When a lunch carrier is carried, its two side straps must not lean to the front or back of the lid they hold down. This part sits inside one strap and cradles the lid; there are two per carrier, so 200,000 a year. From the lid's axis, the strap's flat inner face is 60.85 mm out; the strap is 18 mm wide and 1.2 mm thick. The lid's skirt is 114.5 mm across. Its lip, 117.5 mm across, begins 18 mm below the lid's top, and the strap's bend ends 1.2 mm below the top. The strap swings away outwards with the part on it. Sideways load is about 10 N, and everything goes through a dishwasher.

Only the skirt offers something to hold, and the strap must still swing freely off it, so I make a shallow open cradle and no closed band. It is 304 stainless strip, 1.2 mm like the strap, which makes for an even spot weld. A die trims and curves it.

The middle is flat for 12 mm, the land for the welds. From there two arms bend in by 33° on a 30 mm radius and reach 31 mm to either side. Near their ends they pass about 0.8 mm from the skirt, while the middle stands 2.4 mm off. The lid therefore touches the arms first, after about 1.5 mm of sway.

The height of 14 mm fits between the strap's bend and the lip, with almost 3 mm to spare above the lip. The ends are rounded to 6.9 mm, so no corner meets the fingers or the lid.

The model, in FreeCAD:

```python
"""Guide.

The origin is the middle of the face welded to the strap: 60.85 mm out from the lid's axis, 8.2 mm below the lid's top.
X points away from the lid, Z up.
"""

from math import cos, radians, sin, tan
import FreeCAD as App
import Part
from FreeCAD import Vector

STRAP_T = 1.2
GUIDE_T, GUIDE_H = STRAP_T, 14
GUIDE_KNEE, GUIDE_ARM, GUIDE_ANGLE, GUIDE_R = 15, 19, 33, 30
GUIDE_END_R = GUIDE_H / 2 - 0.1
GUIDE_TIP = Vector(-GUIDE_ARM * sin(radians(GUIDE_ANGLE)), GUIDE_KNEE + GUIDE_ARM * cos(radians(GUIDE_ANGLE)), 0)
BEND_Y = GUIDE_KNEE - GUIDE_R * tan(radians(GUIDE_ANGLE / 2))


def bend(radius, angle):
    """A point of the knee's bend, at a radius and an angle about its centre."""
    return Vector(-GUIDE_R + radius * cos(radians(angle)), BEND_Y + radius * sin(radians(angle)), 0)


inner_r = GUIDE_R - GUIDE_T
inner_tip = Vector(
    GUIDE_TIP.x - GUIDE_T * cos(radians(GUIDE_ANGLE)),
    GUIDE_TIP.y - GUIDE_T * sin(radians(GUIDE_ANGLE)),
    0,
)

# One half, from the middle to the rounded tip
profile = Part.Wire([
    Part.LineSegment(Vector(0, 0, 0), bend(GUIDE_R, 0)).toShape(),
    Part.Arc(bend(GUIDE_R, 0), bend(GUIDE_R, GUIDE_ANGLE / 2), bend(GUIDE_R, GUIDE_ANGLE)).toShape(),
    Part.LineSegment(bend(GUIDE_R, GUIDE_ANGLE), GUIDE_TIP).toShape(),
    Part.LineSegment(GUIDE_TIP, inner_tip).toShape(),
    Part.LineSegment(inner_tip, bend(inner_r, GUIDE_ANGLE)).toShape(),
    Part.Arc(bend(inner_r, GUIDE_ANGLE), bend(inner_r, GUIDE_ANGLE / 2), bend(inner_r, 0)).toShape(),
    Part.LineSegment(bend(inner_r, 0), Vector(-GUIDE_T, 0, 0)).toShape(),
    Part.LineSegment(Vector(-GUIDE_T, 0, 0), Vector(0, 0, 0)).toShape(),
])
half = Part.Face(profile).extrude(Vector(0, 0, GUIDE_H))
half.translate(Vector(0, 0, -GUIDE_H / 2))
tip_edges = [
    e for e in half.Edges
    if e.CenterOfMass.y > inner_tip.y and abs(e.CenterOfMass.z) > GUIDE_H / 4
]
half = half.makeFillet(GUIDE_END_R, tip_edges)

result = half.fuse(half.mirror(Vector(0, 0, 0), Vector(0, 1, 0))).removeSplitter()
Part.show(result)
```
